A humanoid's knee has two servo axes, one above the other, and two passive pivots behind them. One part on each side of the leg ties all four together; design that part. Forty a year.

Datum: midway between the servo axes, x backward, y up.

- Servo horns at (0, ±16.5): 22 mm across, eight M2 threads on a 17 mm circle, with a centre screw that must stay reachable.
- Pivot hubs at (47, ±7.5): 14 mm flange, four M2 threads on a 7 mm square, and a 4.36 mm pilot 1.9 mm long that sets the hub's position.

Horns and hubs all seat on the part's inner face. Only one of the two is driven; the other turns on idlers. A stalled servo puts 6.6 N m into the driven one, about the servo's axis. The pivots must hold their distance from the horns, or the leg's linkage binds.

All four seats share one face, so a flat plate does it: 6061-T6, laser-cut, 2 mm thick. That just takes the hub's 1.9 mm pilot without letting it stand out.

The pilot holes are reamed to 4.4 mm and place the hubs within 0.04 mm. The screws, in 2.2 mm holes, only clamp. Each horn has eight such holes round a 9 mm window for its centre screw. Nothing centres a horn in them: it can sit (2.2 − 2) / 2 = 0.1 mm off any way, and if the two plates differ by that, the linkage can bind. So the horns' screws stay loose until the rear links are on both plates and the knee has been bent and straightened by hand to settle them, and are tightened last.

The outline wraps round what it holds, with a 13 mm radius at the horns and 7.5 mm at the pivots. Between them it narrows to a 23 mm waist with a slot of 24 × 7 mm along the middle, where metal carries least in bending. The section there is 2 × (23³ − 7³) / (6 × 23) = 171 mm³, so a full stall gives 39 MPa. Both plates are alike, though only one is driven, so they cannot be mixed up.

CAD program (CadQuery, mm):

```python
"""Knee plate."""

from math import acos, atan2, cos, degrees, hypot, radians, sin
import cadquery as cq

SHEET = 2
M2_CLEAR = 2.2
BIG_RING = 17
BIG_WINDOW = 9
KNEE_GAP = 33
REAR_BACK, REAR_SHIFT = 47, 9
KNEE_HORNS = [(0, way * KNEE_GAP / 2) for way in (1, -1)]
KNEE_PIVOTS = [(REAR_BACK, way * (KNEE_GAP / 2 - REAR_SHIFT)) for way in (1, -1)]
HORN_BOSS = 13
PIVOT_BOSS = 7.5
KNEE_WAIST, KNEE_WAIST_SPAN, KNEE_BLEND, KNEE_SLOT_AT, KNEE_SLOT = 23, (21, 35), 7, 26, (24, 7)
HUB_SQUARE = 7
HUB_PILOT_HOLE = 4.4


def belt(*wheels):
    """The outline of a belt laid anticlockwise round circles (x, y, r); a negative r presses in from outside."""
    normals = []
    for (x0, y0, r0), (x1, y1, r1) in zip(wheels, wheels[1:] + wheels[:1]):
        normals.append(degrees(atan2(y1 - y0, x1 - x0) - acos((r0 - r1) / hypot(x1 - x0, y1 - y0))))
    rim = lambda wheel, angle: (wheel[0] + wheel[2] * cos(radians(angle)), wheel[1] + wheel[2] * sin(radians(angle)))
    outline = cq.Workplane("XY").moveTo(*rim(wheels[0], normals[-1]))
    for k, wheel in enumerate(wheels):
        come, leave = normals[k - 1], normals[k]
        sweep = (leave - come) % 360 - 360 * (wheel[2] < 0)
        if k:
            outline = outline.lineTo(*rim(wheel, come))
        outline = outline.threePointArc(rim(wheel, come + sweep / 2), rim(wheel, leave))
    return outline.close()


def ring(diameter, count=8, turn=0):
    return [(diameter / 2 * cos(a), diameter / 2 * sin(a)) for a in (radians(turn + k * 360 / count) for k in range(count))]


def grid(width, height):
    return [(x * width / 2, y * height / 2) for x in (-1, 1) for y in (-1, 1)]


def around(centres, points):
    return [(cx + x, cy + y) for cx, cy in centres for x, y in points]


(_, horn_y), (pivot_x, pivot_y) = KNEE_HORNS[0], KNEE_PIVOTS[0]
upper = [(pivot_x, pivot_y, PIVOT_BOSS), *[(x, KNEE_WAIST / 2 + KNEE_BLEND, -KNEE_BLEND) for x in KNEE_WAIST_SPAN[::-1]], (0, horn_y, HORN_BOSS)]

result = (
    belt(*[(x, -y, r) for x, y, r in upper[::-1]], *upper)
    .extrude(SHEET / 2, both=True)
    .faces(">Z")
    .workplane(origin=(0, 0, 0))
    .pushPoints([(KNEE_SLOT_AT, 0)])
    .slot2D(*KNEE_SLOT)
    .cutThruAll()
    # Eight screws round a window that leaves the horn's centre screw free.
    .pushPoints(around(KNEE_HORNS, ring(BIG_RING)))
    .hole(M2_CLEAR)
    .pushPoints(KNEE_HORNS)
    .hole(BIG_WINDOW)
    .pushPoints(around(KNEE_PIVOTS, grid(HUB_SQUARE, HUB_SQUARE)))
    .hole(M2_CLEAR)
    .pushPoints(KNEE_PIVOTS)
    .hole(HUB_PILOT_HOLE)
)
```
